Design the fixed housing of a sealed cycloidal gear head, 3,000 a year. Heights are from its mounting face, output up.

- Robot casting: rests on that face, with a 160 H7 bore above it. Sixteen M8 bolts on a 175 circle, the first at 11.25°. Room for a 190 flange.
- Forty pins, 6 x 22.9, stand on a 128 circle between -0.5 and -23.5. They pass 1,029 N m to the housing.
- Two main bearings, outside 145, 15 wide, lie directly above and below the pins. Their outer rings may not creep.
- Output seal 135 x 156 x 7, its back at 22.
- Motor adapter: meets a rear face at -24, with a 160 bore reaching to -36.5, sealed by a 2 mm O-ring. Below that, a 147 bore to -39.5 clears the end of the lower bearing. Its four M6 screws reach 14 mm in, on the 175 circle from 67.5° in steps of 90°.

Old grease must get out from behind the output seal through an M8 x 1 taper plug, reachable on the arm.

The pins press on the housing itself, and it holds two bearing seats true to them. I choose ductile iron, sand-cast and turned all over, with the seats ground and the grooves reamed and form-ground.

- The ring between the bearings is bored to 127.6, so each 6.005 groove holds half a pin.
- Bearing seats are 144.975, a press fit, so the rings can't creep.
- The flange is 24 thick, with 9 mm bolt holes and two M8 jacking holes between them.
- The O-ring groove is 156.8 across. In the 160 bore that leaves 1.6 mm, a squeeze of 20 %.
- The grease outlet is drilled into the flange's rim at 135°, midway between two bolts. A 3.5 mm gallery drops to it from the seal's floor and leaves 1.5 mm of iron to the bearing seat.

The front spigot is relieved to 159.4 above 13 mm. That leaves only 1.7 mm round the seal, the thinnest outer wall.

The part in CadQuery (millimetres):

```python
"""Sealed housing."""

from math import cos, hypot, radians, sin, tan
import cadquery as cq

LEAD = 0.5  # lead-in on bores, spigots and shaft ends
DRILL_POINT, JIG_POINT = 140, 118
SLIP = 0.03  # an h7 spigot stands this much under its size
PITCH = {6: 1, 8: 1.25, 10: 1.5, 14: 2}  # ISO 261 coarse threads
PINS, PIN_D, PIN_L, PIN_CIRCLE = 40, 6, 23, 128
MID = -12  # mid-height of the pins
RING_TOP, RING_BOTTOM = MID + PIN_L / 2, MID - PIN_L / 2
RING_BORE = 127.6  # just under the pin circle, so that the grooves hold half of each pin
GROOVE_D = PIN_D + 0.005  # the thickest grade of pin still turns in its groove
GROOVE_CIRCLE = PIN_CIRCLE - 0.015  # allows for that play, and for the swell of the housing as the main bearings are pressed in
MAIN_BEARING = (115, 145, 15)
OUTPUT_SEAL = (135, 156, 7)
FLANGE_D, FLANGE_T, SPIGOT_D = 190, 24, 160  # both spigots are 160 h7
SEALED_RIM = 22
RELIEF_D, RELIEF_FROM = 159.4, 13  # the sealed housing's spigot is relieved toward its rim
REAR_END = -36
MAIN_BORE = MAIN_BEARING[1] - 0.025  # N6: the outer rings are pressed in, true to the pin circle
BOLTS, BOLT_D, BOLT_CIRCLE = 16, 9, 175  # for M8 bolts
JACK_M = 8
ORING_AT = -30
ORING_GROOVE_D, ORING_GROOVE_W = 156.8, 2.7
PORT_M = 8
PORT_PITCH = 1
PORT_THREAD = 10
OUTLET_ANGLE, OUTLET_DEPTH = 135, 20  # midway between two bolt holes
GALLERY_D, GALLERY_CIRCLE = 3.5, 151.5
ADAPTER_M = 6
ADAPTER_SCREW_START = 67.5
ADAPTER_THREAD = 16


def polar(r, angle):
    return r * cos(radians(angle)), r * sin(radians(angle))


def around(d, count, start=0.0):
    return [polar(d / 2, start + 360 * k / count) for k in range(count)]


PIN_GROOVES = around(GROOVE_CIRCLE, PINS)
BOLT_HOLES = around(BOLT_CIRCLE, BOLTS, 180 / BOLTS)
JACK_HOLES = around(BOLT_CIRCLE, 2)
ADAPTER_SCREWS = around(BOLT_CIRCLE, 4, ADAPTER_SCREW_START)
GALLERY = polar(GALLERY_CIRCLE / 2, OUTLET_ANGLE)
OUTLET = cq.Location((0, 0, 0), (0, 0, 1), OUTLET_ANGLE) * cq.Location((FLANGE_D / 2, 0, MID), (0, 1, 0), 90)


def broken(corners):
    """An outline of (r, z) corners; a third number chamfers that corner."""
    points = []
    for before, (r, z, *size), after in zip([corners[-1], *corners], corners, [*corners[1:], corners[0]]):
        for other in (before, after) if size else ():
            share = size[0] / hypot(other[0] - r, other[1] - z)
            points.append((r + (other[0] - r) * share, z + (other[1] - z) * share))
        points += [] if size else [(r, z)]
    return points


def turned(corners):
    """A round piece, revolved about Z from its half section."""
    return cq.Workplane("XZ").polyline(broken(corners)).close().revolve(360, (0, 0, 0), (0, 1, 0))


def drilled(d, depth, mouth=0.0, thread=None, point=DRILL_POINT):
    """What a drill takes out, from z = 0 down; thread is (diameter, depth)."""
    top = thread[0] / 2 if thread else d / 2
    corners = [(0, 0), (top + mouth, 0), (top, -mouth)] if mouth else [(0, 0), (top, 0)]
    if thread:
        corners += [(top, -thread[1]), (d / 2, -thread[1])]
    corners += [(d / 2, -depth), (0, -depth - d / 2 / tan(radians(point / 2)))]
    return turned(corners)


def tap_drill(m):
    return round(m - PITCH[m] + 0.001, 1)


def drill_depth(m, thread):
    return thread + 2.5 * PITCH[m]


def tapped(m, thread):
    return drilled(tap_drill(m), drill_depth(m, thread), LEAD, (m, thread))


def port(depth):
    """A hole for a taper plug."""
    return drilled(PORT_M - PORT_PITCH, depth, LEAD, (PORT_M, PORT_THREAD), JIG_POINT)


def bored(d, top, bottom):
    """A through bore with a lead-in at each end."""
    return turned([(0, top), (d / 2 + LEAD, top), (d / 2, top - LEAD), (d / 2, bottom + LEAD), (d / 2 + LEAD, bottom), (0, bottom)])


def at(points, tool):
    """The tool, repeated at each point."""
    return cq.Workplane("XY").pushPoints(points).eachpoint(lambda loc: tool.val().moved(loc), True)


SEAL_FLOOR = SEALED_RIM - OUTPUT_SEAL[2]

spigot, flange, seat, seal = (SPIGOT_D - SLIP) / 2, FLANGE_D / 2, MAIN_BORE / 2, OUTPUT_SEAL[1] / 2
groove_top, groove_bottom = ORING_AT + ORING_GROOVE_W / 2, ORING_AT - ORING_GROOVE_W / 2

housing = turned([
    (RELIEF_D / 2, SEALED_RIM, LEAD), (RELIEF_D / 2, RELIEF_FROM + LEAD), (spigot, RELIEF_FROM),
    (spigot, 0), (flange, 0, LEAD), (flange, -FLANGE_T, LEAD), (spigot, -FLANGE_T),
    (spigot, groove_top), (ORING_GROOVE_D / 2, groove_top), (ORING_GROOVE_D / 2, groove_bottom), (spigot, groove_bottom), (spigot, REAR_END, LEAD),
    (seat, REAR_END, LEAD), (seat, RING_BOTTOM), (RING_BORE / 2, RING_BOTTOM), (RING_BORE / 2, RING_TOP), (seat, RING_TOP),
    (seat, SEAL_FLOOR, LEAD), (seal, SEAL_FLOOR), (seal, SEALED_RIM, LEAD),
])

pins = cq.Workplane("XY", origin=(0, 0, RING_BOTTOM)).pushPoints(PIN_GROOVES).circle(GROOVE_D / 2).extrude(PIN_L)
adapter_screw = tapped(ADAPTER_M, ADAPTER_THREAD).rotate((0, 0, 0), (1, 0, 0), 180).translate((0, 0, -FLANGE_T))
gallery = drilled(GALLERY_D, SEAL_FLOOR - MID).translate((*GALLERY, SEAL_FLOOR))

result = (
    housing
    .cut(pins)
    .cut(at(BOLT_HOLES, bored(BOLT_D, 0, -FLANGE_T)))
    .cut(at(JACK_HOLES, bored(JACK_M, 0, -FLANGE_T)))
    .cut(at(ADAPTER_SCREWS, adapter_screw))
    .cut(cq.Workplane(obj=port(OUTLET_DEPTH).val().moved(OUTLET)))
    .cut(gallery)
)
```
